This tube is the vacuum wall round a pump's blades and slides into a customer's manifold. Heights in mm from its foot, which stands on the pump's flange.

- Manifold bore: 141 H8 up to 20, then 135.4, ending at 175. The tube must seal in the 141 part.
- Manifold side port: 36 high, centred at 80. Gas enters there and at the top.
- Flange spigot: 121.9 diameter, 6.5 high, with an O-ring of 2 mm cord at 3.7 that needs a 122 bore.
- Flange screws: eight M4 on a 129 circle, the first 10° clockwise of the port's centre seen from above.
- Inside: a stack of rings, 121.9 diameter, up to 146.3. An O-ring of 2.5 mm cord lies on its rebate at 144.8 and must be pressed down.
- Rotor: 112 across, up to 153.4.
- Seizure torque: 1,050 N m through the screws.
- High vacuum, 80 °C bake-out; 2,000 a year.

Bare 6061-T6 suits high vacuum and turns well from tube; the window is milled afterwards.

The collar is 140.9 mm across and 15 high. Its groove squeezes a 3.5 mm cord to 2.8, or 20%. Above it the outside steps from 135 to 134.4 and 133 mm, so the tube enters easily yet stays close to the manifold past the port.

The 122 mm bore leaves 5.5 to 6.5 mm of wall. A shoulder at 146.8 leaves 2 mm for the 2.5 mm cord, so the O-ring presses the stack and takes up its tolerance. A lead-in at the foot, 0.7 wide and 2 high, saves the spigot's O-ring.

The window is 36 mm high with 3 mm corners, about 87 mm wide at the bore, and its sharp upright edges are blunted.

At 1,050 N m each screw carries 2.0 kN, so the M4 threads run 9 mm deep. They leave 1.2 mm to the seal groove and 0.8 to the lead-in.

CAD program (FreeCAD, mm):

```python
"""Sleeve."""

import math
import FreeCAD as App
import Part
from FreeCAD import Vector

LEAD_R, LEAD_Z = 0.7, 2  # lead-in for an O-ring
PITCH = {3: 0.5, 4: 0.7, 5: 0.8, 6: 1, 8: 1.25, 16: 1}
TAP_DRILL = {3: 2.5, 4: 3.3, 5: 4.2, 6: 5, 8: 6.8, 16: 15}
TAP_DEPTH = {3: 7, 4: 9, 6: 10, 8: 12.5}
GLAND = {1.5: (2, 1.15), 2: (2.65, 1.55), 3.5: (5, 2.8)}  # cord: groove width, squeezed height
BASE_H = 52.5
FLANGE_T = 9.5
SPIGOT_H = 8
SLEEVE_SCREWS, SLEEVE_SCREW_R = 8, 64.5
FLANGE_H = FLANGE_T + SPIGOT_H
SLEEVE_Z, STACK_Z = BASE_H + FLANGE_T, BASE_H + FLANGE_H
MANIFOLD_R = 70.5  # the manifold's bore, 141 H8, squeezes the greased O-ring by 20%; the mounting screws draw it in
SLEEVE_H, COLLAR_R, COLLAR_H, SEAL_Z, SEAL_CORD = 159, MANIFOLD_R - 0.05, 15, 6, 3.5
SLEEVE_R, MID_R, TOP_R, MID_Z, TOP_Z = 67.5, 67.2, 66.5, 47.5, 118
WINDOW_AT, WINDOW_Z, WINDOW_H, WINDOW_X, WINDOW_CORNER = 10, 80, 36, 44, 3
JAMB_SPAN, JAMB_CORNER, JAMB_DEPTH = 87, 3.5, 2  # a second cut blunts the window's upright edges
BORE_R, RING_BORE_R = 61, 57
CHANNELS = ((0.8, 1), (1.2, 1.5), (2, 2.5))  # depth of the spirals under and over each disc
DISC_T = 2.5
DRAG_WEB = 1.5
DRAG_GAP, GAP_OVER = 0.3, 0.4  # at rest; a running disc lifts
DISC_ROOM_H = DRAG_GAP + DISC_T + GAP_OVER
TOP_CHANNELS = [under for under, _ in CHANNELS[1:]] + [0]
DRAG_H = [DISC_ROOM_H + over + DRAG_WEB + top for (_, over), top in zip(CHANNELS, TOP_CHANNELS)]
DRAG_Z = [sum(DRAG_H[:i]) for i in range(len(DRAG_H) + 1)]
SHEET = 0.3
FIRST_PITCH, STAGE_PITCH, WINDOW_PITCH, UPPER_PITCH = 10, 11, 51, 14  # each ring and drag stator holds its height to 0.02
PITCHES = (FIRST_PITCH, STAGE_PITCH, WINDOW_PITCH, STAGE_PITCH, STAGE_PITCH, UPPER_PITCH)
SEATS = [DRAG_Z[-1] - SHEET + sum(PITCHES[:i + 1]) for i in range(len(PITCHES))]  # under each stator
TOP_RING_H = 8
STACK_GAP = 0.5
TOP_RING_Z = STACK_Z + SEATS[-1] + SHEET
SHOULDER_Z = TOP_RING_Z + TOP_RING_H + STACK_GAP - SLEEVE_Z
SLEEVE_OUTSIDE = [
    (TOP_R - 1, SLEEVE_H), (TOP_R, SLEEVE_H - 1), (TOP_R, TOP_Z + 1.5), (MID_R, TOP_Z), (MID_R, MID_Z + 0.5),
    (SLEEVE_R, MID_Z), (SLEEVE_R, COLLAR_H + 1.5), (COLLAR_R - 1, COLLAR_H + 1.5), (COLLAR_R, COLLAR_H), (COLLAR_R, 0)]
SLEEVE_INSIDE = [
    (BORE_R + LEAD_R, 0), (BORE_R, LEAD_Z), (BORE_R, SHOULDER_Z), (RING_BORE_R, SHOULDER_Z), (RING_BORE_R, SLEEVE_H)]


def polar(r, angle):
    return Vector(r * math.cos(math.radians(angle)), r * math.sin(math.radians(angle)), 0)


def turned(section):
    points = [Vector(r, 0, z) for r, z in section]
    face = Part.Face(Part.makePolygon(points + points[:1]))
    return face.revolve(Vector(0, 0, 0), Vector(0, 0, 1), 360)


def ring(inner, outer, low, high):
    return turned([(inner, low), (outer, low), (outer, high), (inner, high)])


def seal_groove(bore_r, z, gland):
    """The groove of an O-ring that presses outward in a bore."""
    width, depth = gland
    return ring(bore_r - depth, bore_r + 1, z - width / 2, z + width / 2)


def tapped(d):
    """A blind tapped hole below z = 0."""
    depth = TAP_DEPTH[d]
    core, end = TAP_DRILL[d] / 2, depth + 2 * PITCH[d]
    return turned([(0, 0), (d / 2, 0), (d / 2, -depth), (core, -depth), (core, -end), (0, -end)])


sleeve = turned(SLEEVE_OUTSIDE + SLEEVE_INSIDE)
sleeve = sleeve.cut(seal_groove(MANIFOLD_R, SEAL_Z, GLAND[SEAL_CORD]))

# side inlet
window = Part.makeBox(SLEEVE_R, 2 * SLEEVE_R, WINDOW_H, Vector(WINDOW_X, -SLEEVE_R, WINDOW_Z - WINDOW_H / 2))
window = window.makeFillet(WINDOW_CORNER, [e for e in window.Edges if e.BoundBox.YLength > 1])
sleeve = sleeve.cut(window)

jamb_h = WINDOW_H - 2 * JAMB_CORNER
jamb = Part.makeBox(JAMB_DEPTH, JAMB_SPAN, jamb_h, Vector(WINDOW_X - JAMB_DEPTH, -JAMB_SPAN / 2, WINDOW_Z - jamb_h / 2))
jamb = jamb.makeFillet(JAMB_CORNER, [e for e in jamb.Edges if e.BoundBox.XLength > 1])
sleeve = sleeve.cut(jamb)

upside_down = App.Rotation(Vector(1, 0, 0), 180)
for i in range(SLEEVE_SCREWS):
    hole = tapped(4)
    hole.Placement = App.Placement(polar(SLEEVE_SCREW_R, i * 360 / SLEEVE_SCREWS - WINDOW_AT), upside_down)
    sleeve = sleeve.cut(hole)

result = sleeve.removeSplitter()
Part.show(result)
```
